Three small shaft ends in a gear train each need a stop that keeps a gear or a bearing ring from sliding off. One part is to serve all three places.

- The shafts are 12, 15 and 15 mm across and have an M4 thread in the end.
- The parts to be held are a bevel gear, a spur gear and the inner ring of a 15 × 32 mm ball bearing. That ring is 20.4 mm across; beyond it lies a seal that must not be touched.
- Behind the spur gear, another part passes 6 mm from the gear's face. Nothing may stand out beyond the stop.
- Axial load: up to 150 N.

The yearly need is 30.

The bearing sets the diameter. At 20 mm the disc covers the inner ring but stays inside its 20.4 mm edge, so it cannot rub on the seal. On the 12 mm shaft it overlaps the gear by 4 mm.

The passing part sets the thickness. I make the disc 4 mm thick, which leaves 2 mm of air, and sink the head of an M4 countersunk screw flush with its face. The countersink is 2.2 mm deep, so 1.8 mm of full metal stays under it, ample for 150 N.

It is turned from free-cutting bar in one short job, then drilled, countersunk and blackened. The outer edge has a 1 mm chamfer, and the clamping face only 0.3 mm, to keep its contact.

The part in CadQuery (millimetres):

```python
"""Small end washer."""

import cadquery as cq

CLEAR = {3: 3.4, 4: 4.5, 5: 5.5, 6: 6.6, 8: 9, 10: 11, 12: 13.5, 16: 18}  # ISO 273
SUNK_HEAD = 2.24  # ISO 10642: head over thread diameter
SMALL_WASHER = (20, 4, 4)


def end_disc(diameter, thick, thread):
    return (
        cq.Workplane("XY")
        .circle(diameter / 2)
        .extrude(thick)
        .faces("<Z")
        .chamfer(0.3)
        .faces(">Z")
        .chamfer(1)
        .faces(">Z")
        .workplane(origin=(0, 0, thick))
        .cskHole(CLEAR[thread], SUNK_HEAD * thread, 90)
    )


result = end_disc(*SMALL_WASHER)
```
